Hot gas leaves a charcoal grill through three holes in its lid; this piece opens and shuts them. Datum: the flat seat on the lid and the pivot in its middle.
- Seat: flat to radius 33.6, then a ring that rises 0.78 mm at radius 36.3.
- Lid holes: three of 14 mm, evenly spaced on a 19 mm radius. Open, they must be wholly free; shut, wholly covered.
- Pivot: a rivet with a 5 mm shoulder, 1.7 mm long. A wave washer under its head, 10 mm across, needs 0.7 mm of that.
- A fingertip must be able to turn it from outside the ring.
- Gas heat, rain; it is in full view.
- 100,000 a year.

It must lie flat to seal, so it is a disc of 1 mm DC01, which with the wave washer fills the 1.7 mm shoulder. It is blanked, beaded, pierced and chrome plated.

The disc has the same three 14 mm holes as the lid. On a 19 mm radius, a turn of 60° puts hole centres 19 mm apart, so 5 mm of metal lies between their edges. The pivot hole is 5.2 mm.

The disc is 66 mm across and just fits the flat seat. Its middle is flat to radius 26, as far as the holes reach. Outside them runs a raised bead, 1.4 mm high, which keeps the thin disc from warping.

A tab 12 mm wide reaches out to radius 42. It slopes up from the disc's edge, so it passes over the seat's ring and gives the finger something to push.

CAD program (FreeCAD, mm):

```python
"""Lid damper."""

import math

import FreeCAD as App
import Part
from FreeCAD import Vector

VENT_HOLE_D = 14
VENT_HOLE_R = 19
VENT_HOLES = 3
DAMPER_T, DAMPER_R, DAMPER_TAB_R, DAMPER_TAB_W = 1, 33, 42, 12
DAMPER_ROWS = [(0, 0, 0), (27, 0, 3), (29, 1.4, 2), (31, 1.4, 2), (DAMPER_R, 0, 3), (DAMPER_TAB_R + 3, 5, 0)]
PIVOT_HOLE = 5.2


def normal(angle):
    """The sheet's upward normal where it climbs at the angle."""
    return Vector(-math.sin(angle), 0, math.cos(angle))


def profile(rows, thickness):
    """The start, middle and end of each bend's arc, on the rows and on the sheet's upper side."""
    lower, upper = [], []
    for before, corner, after in zip(rows, rows[1:], rows[2:]):
        x, z, radius = corner
        a = math.atan2(z - before[1], x - before[0])
        b = math.atan2(after[1] - z, after[0] - x)
        mid = (a + b) / 2
        t = radius * math.tan(abs(b - a) / 2)
        start = Vector(x - t * math.cos(a), 0, z - t * math.sin(a))
        end = Vector(x + t * math.cos(b), 0, z + t * math.sin(b))
        middle = start + (normal(a) - normal(mid)) * math.copysign(radius, b - a)
        lower.append((start, middle, end))
        upper.append((
            start + normal(a) * thickness,
            middle + normal(mid) * thickness,
            end + normal(b) * thickness,
        ))
    return lower, upper


def drawn(rows, thickness):
    """A round sheet that lies on the rows."""
    lower, upper = profile(rows, thickness)
    (x0, z0, _), (x1, z1, _) = rows[-2:]
    slope = math.atan2(z1 - z0, x1 - x0)
    bottom = Vector(rows[0][0], 0, rows[0][1])
    top = bottom + Vector(0, 0, thickness)
    rim = Vector(x1, 0, z1)
    rim_top = rim + normal(slope) * thickness

    edges = []
    point = bottom
    for start, middle, end in lower:
        edges.append(Part.LineSegment(point, start).toShape())
        edges.append(Part.Arc(start, middle, end).toShape())
        point = end
    edges.append(Part.LineSegment(point, rim).toShape())
    edges.append(Part.LineSegment(rim, rim_top).toShape())
    point = rim_top
    for start, middle, end in reversed(upper):
        edges.append(Part.LineSegment(point, end).toShape())
        edges.append(Part.Arc(end, middle, start).toShape())
        point = start
    edges.append(Part.LineSegment(point, top).toShape())
    edges.append(Part.LineSegment(top, bottom).toShape())

    sheet = Part.Face(Part.Wire(edges)).revolve(Vector(0, 0, 0), Vector(0, 0, 1), 360)
    # Half a turn puts the seam at -x, clear of the tab
    return sheet.rotated(Vector(0, 0, 0), Vector(0, 0, 1), 180)


def tabbed_disc(radius, tab_r, tab_w, corner):
    disc = Part.makeCylinder(radius, 10, Vector(0, 0, -5))
    tab = Part.makeBox(tab_r, tab_w, 10, Vector(0, -tab_w / 2, -5))
    outline = disc.fuse(tab).removeSplitter()
    upright = [e for e in outline.Edges if abs(e.tangentAt(e.FirstParameter).z) > 0.99]
    return outline.makeFillet(corner, upright)


pivot_hole = Part.makeCylinder(PIVOT_HOLE / 2, 10, Vector(0, 0, -5))
vent_holes = []
for i in range(VENT_HOLES):
    angle = math.radians(180 + i * 360 / VENT_HOLES)
    center = Vector(VENT_HOLE_R * math.cos(angle), VENT_HOLE_R * math.sin(angle), -5)
    vent_holes.append(Part.makeCylinder(VENT_HOLE_D / 2, 10, center))

damper = (
    drawn(DAMPER_ROWS, DAMPER_T)
    .common(tabbed_disc(DAMPER_R, DAMPER_TAB_R, DAMPER_TAB_W, 2))
    .cut([pivot_hole] + vent_holes)
)

result = damper
Part.show(result)
```
